- Makes a number dial click and hold at each of ten digits.
- Distances are from the dial's axis. The plunger slides radially in a pocket that opens at 7.4 mm, where it measures 3.5 mm across the dial's axis by 3.1 mm along it. The pocket narrows inward by 1° a side.
- A coil spring, 2.6 mm in diameter, presses its inner end at 4.2 mm with 4.5 to 5.7 N.
- Its outer end runs in a ring of 9.1 mm radius with ten scallops, each 2 mm in radius and 0.4 mm deep. The ring's track is 3.7 mm wide.
- The dial turns both ways.
- Grease may wash out over the years.
- Four per lock, 800,000 a year.

The plunger rubs on metal each time a dial turns, perhaps without grease, so it is moulded in acetal, which slides well dry. It lies on its side in the mould and is gated on the face that the spring presses.

Its length of 5.3 mm reaches from the spring to the bottom of a scallop. The outer end is a full round of 1.6 mm radius. That is smaller than the scallop's 2 mm, so the tip settles at the bottom and climbs equally well either way.

It is 3.2 mm wide and 2.7 mm thick. This covers the spring, leaves 0.5 mm on each side in the track, and still slides freely where the pocket narrows. About 3.2 mm of its length stays guided.

The part in CadQuery (millimetres):

```python
"""Plunger. Origin: the middle of the face that the detent spring presses."""

import cadquery as cq

PLUNGER_W, PLUNGER_T, PLUNGER_L = 3.2, 2.7, 5.3

plunger = (
    cq.Workplane("XY")
    .moveTo(-PLUNGER_W / 2, 0)
    .lineTo(PLUNGER_W / 2, 0)
    .lineTo(PLUNGER_W / 2, PLUNGER_L - PLUNGER_W / 2)
    .threePointArc((0, PLUNGER_L), (-PLUNGER_W / 2, PLUNGER_L - PLUNGER_W / 2))
    .close()
    .extrude(PLUNGER_T / 2, both=True)
)

result = plunger
```
